Both ends of a drive belt are clamped to a sliding carriage. This piece backs the belt against the carriage plate. Datum: the belt's centre line and the middle of the joint.

- Belt: 15 mm wide, 5 mm pitch, its smooth back 10 mm from the carriage plate. Six teeth of each end are held.
- A toothed clamp lies on the belt's other side, from 8 mm below the centre line to 17 mm above.
- Three M4 screws at −20, 0 and 20 mm, 13 mm above the centre line, run from the carriage plate into the clamp.
- The fitter must be able to join the belt's ends before the carriage plate goes on.
- Pull: 375 N at peak, either way.

Twelve teeth at 5 mm make the pad 60 mm long, and the gap behind the belt makes it 10 mm thick. A stock 30 × 10 mm aluminium bar gives both flat faces as drawn, so the pad is sawn to length and drilled, with nothing to mill. It reaches from 8 mm below the belt's centre line to 22 mm above, backing the whole belt and the screw line.

Three 4.5 mm holes pass the main screws. Between them, at ±10 mm, two M3 countersunk screws hold pad and clamp together on their own. With these the fitter joins the belt first and adds the carriage plate afterwards. Their heads lie flush so that the plate seats flat.

The three M4 screws hold the joint by friction. At a modest 2.5 kN each and a friction of 0.15 that is 1.1 kN, against 375 N.

The part in build123d (millimetres):

```python
"""Belt pad.

x runs along the belt from the middle of the joint, y up, z from the belt's back to the carriage plate.
The origin lies 48 mm above the belt's centre line.
"""

import math
from collections import namedtuple
from functools import cache
from build123d import *

PLATEN_Z = 190  # raises all places alike, and so cancels out in this part
FOOT_T = 15
COLUMN_H = 255
FLANGE_T = 10
FLANGE_Z = FOOT_T + COLUMN_H
SUPPORT_Z = FLANGE_Z + 2 * FLANGE_T
SUPPORT_H = 125
TOP_T = 15
BEAM_H = 90
BEAM_Z = SUPPORT_Z + SUPPORT_H + TOP_T
STRIP_T = 10
DECK_Z = BEAM_Z + BEAM_H + STRIP_T
Guide = namedtuple("Guide", "size high waist m hole head sink top gap wide long body bx by deep")
GUIDE_15 = Guide(15, 15, 11, 4, 4.5, 7.5, 5.3, 28, 4.3, 34, 61.4, 39.4, 26, 26, 5)
GUIDE_20 = Guide(20, 17.5, 14.6, 5, 6, 9.5, 8.5, 30, 4.6, 44, 77.5, 50.5, 36, 32, 6)
CARRIAGE_T = 15
CARRIAGE_Z = DECK_Z + GUIDE_20.top + CARRIAGE_T
KICK_X = 660
KICK_H = 200
KICK_Z = CARRIAGE_Z + KICK_H / 2
RECESS = 25
BELT_U = -32
BELT_PITCH = 5
BELT_BACK = 1.17
PULLEY_TEETH = 30
PULLEY_R = PULLEY_TEETH * BELT_PITCH / (2 * math.pi)
SADDLE_X = KICK_X - RECESS + GUIDE_15.top
SADDLE_T = 20
CLAMP_Y = -497.5
CLAMP_L = 60
CLAMP_SCREW_V = -35
CLAMP_PITCH = 20
PAD_V = (-56, -26)
PITCH = {3: 0.5, 4: 0.7, 5: 0.8, 6: 1, 8: 1.25, 10: 1.5, 12: 1.75, 16: 2}
CORE = {3: 2.5, 4: 3.3, 5: 4.2, 6: 5, 8: 6.8, 10: 8.5}
CLEAR = {3: 3.4, 4: 4.5, 5: 5.5, 6: 6.6, 8: 9, 10: 11, 12: 13.5, 16: 18}
COUNTERBORE = {4: 8, 5: 10, 6: 11, 8: 15}
CAP_HEAD = {3: 5.5, 4: 7, 5: 8.5, 6: 10, 8: 13, 10: 16, 16: 24}
BUTTON_HEAD = {3: (5.7, 1.65), 4: (7.6, 2.2), 5: (9.5, 2.75), 6: (10.5, 3.3)}
SOCKET = {3: 2.5, 4: 3, 5: 4, 6: 5, 8: 6, 10: 8, 16: 14}
SMALL_SOCKET = {3: 2, 4: 2.5, 5: 3, 6: 4, 8: 5}
FLATS = {4: 7, 5: 8, 6: 10, 8: 13, 10: 16, 12: 18}
RIGHT = (1, 0, 0)
BACK = (0, 1, 0)
UP = (0, 0, 1)
HANG = (Align.CENTER, Align.CENTER, Align.MAX)
SIDES = (-1, 1)


def spot(x, y, z, up=UP, along=None):
    """A place whose z points along up."""
    return Location(Plane((x, y, z), x_dir=along or (BACK if up[0] else RIGHT), z_dir=up))


def at(x, y, z, up=UP, along=None):
    """A place in the robot."""
    return spot(x, y, z + PLATEN_Z, up, along)


def within(place, places):
    """Places in the robot, as the piece that stands at place has them."""
    return [place.inverse() * other for other in places]


def lower(places, depth):
    return [place * Pos(0, 0, -depth) for place in places]


def slab(x0, x1, y0, y1, z0, z1, mode=Mode.ADD):
    with Locations(((x0 + x1) / 2, (y0 + y1) / 2, (z0 + z1) / 2)):
        Box(abs(x1 - x0), abs(y1 - y0), abs(z1 - z0), mode=mode)


def rod(d, z0, z1, place=Location(), mode=Mode.ADD):
    with Locations(place * Pos(0, 0, (z0 + z1) / 2)):
        Cylinder(d / 2, abs(z1 - z0), mode=mode)


def drill(places, d, deep):
    with Locations(*places):
        Cylinder(d / 2, deep, align=HANG, mode=Mode.SUBTRACT)


def countersink(places, d, mouth):
    with Locations(*places):
        Cone(d / 2, mouth / 2, (mouth - d) / 2, align=HANG, mode=Mode.SUBTRACT)


def tap(places, m, deep):
    """A blind thread, with the core hole two pitches deeper."""
    drill(places, m, deep)
    drill(places, CORE[m], deep + 2 * PITCH[m])


def hexagon(flats, z0, z1, mode=Mode.ADD):
    with BuildSketch(Plane.XY.offset(z0)) as sketch:
        RegularPolygon(flats / 2, 6, major_radius=False)
    extrude(sketch.sketch, z1 - z0, mode=mode)


CAP = "ISO4762"
BUTTON = "ISO7380"
FLUSH = "ISO10642"


class Screws:
    """A set of like screws: where their heads bear, how much they clamp, and how deep they are sunk."""

    def __init__(self, kind, m, length, grip, seats, sink=0):
        self.kind, self.m, self.length, self.grip, self.seats, self.sink = kind, m, length, grip, seats, sink

    @property
    def screw(self):
        return make_screw(self.kind, self.m, self.length)

    def holes(self, place):
        """Cuts their clearance holes in the piece that stands at place."""
        seats = within(place, self.seats)
        drill(seats, CLEAR[self.m], self.grip)
        if self.sink:
            drill(lower(seats, -self.sink), COUNTERBORE[self.m], self.sink)
        if self.kind == FLUSH:
            countersink(seats, CLEAR[self.m], 2.24 * self.m)

    def threads(self, place, through=0):
        """Cuts their threads, blind or through a wall."""
        mouths = lower(within(place, self.seats), self.grip)
        if through:
            drill(mouths, self.m, through)
        else:
            tap(mouths, self.m, math.ceil(self.length - self.grip + 1.5 * PITCH[self.m]))


SADDLE_FACE = SADDLE_X + SADDLE_T
BELT_FACE = KICK_X + BELT_U + PULLEY_R + BELT_BACK
PAD_T = round(SADDLE_X - BELT_FACE)
CLAMP_AT = at(SADDLE_X - PAD_T, CLAMP_Y, KICK_Z, RIGHT)
CLAMP_SCREWS = Screws(CAP, 4, 35, SADDLE_T + PAD_T - 4.5, [at(SADDLE_FACE - 4.5, CLAMP_Y + k * CLAMP_PITCH, KICK_Z + CLAMP_SCREW_V, RIGHT) for k in (-1, 0, 1)], 4.5)
JOINT_SCREWS = Screws(FLUSH, 3, 16, PAD_T, [at(SADDLE_X, CLAMP_Y + side * CLAMP_PITCH / 2, KICK_Z + CLAMP_SCREW_V, RIGHT) for side in SIDES])  # join the belt's ends before the carriage plate, here called the saddle, goes on


@cache
def make_screw(kind, m, length):
    with BuildPart() as screw:
        rod(m, -length, 0)
        chamfer(screw.edges().group_by(Axis.Z)[0], 0.1 * m if m < 6 else 0.6)
        if kind == CAP:
            rod(CAP_HEAD[m], 0, m)
            chamfer(screw.edges().group_by(Axis.Z)[-1], 0.08 * m)
            hexagon(SOCKET[m], 0.45 * m, m, Mode.SUBTRACT)
        elif kind == BUTTON:
            d, high = BUTTON_HEAD[m]
            with BuildSketch(Plane.XZ):
                with BuildLine():
                    Polyline((0.4 * m, high), (0, high), (0, 0), (d / 2, 0), (d / 2, 0.15 * high))
                    RadiusArc((d / 2, 0.15 * high), (0.4 * m, high), -0.6 * d)
                make_face()
            revolve(axis=Axis.Z)
            hexagon(SMALL_SOCKET[m], 0.3 * high, high, Mode.SUBTRACT)
        elif kind == FLUSH:
            Cone(m / 2, 1.12 * m, 0.62 * m, align=HANG)
            hexagon(SMALL_SOCKET[m], -0.4 * m, 0, Mode.SUBTRACT)
        else:
            hexagon(FLATS[m], 0, 0.625 * m)
    return screw.part


with BuildPart() as pad:
    slab(-CLAMP_L / 2, CLAMP_L / 2, *PAD_V, 0, PAD_T)
    CLAMP_SCREWS.holes(CLAMP_AT)
    JOINT_SCREWS.holes(CLAMP_AT)

result = pad.part
```
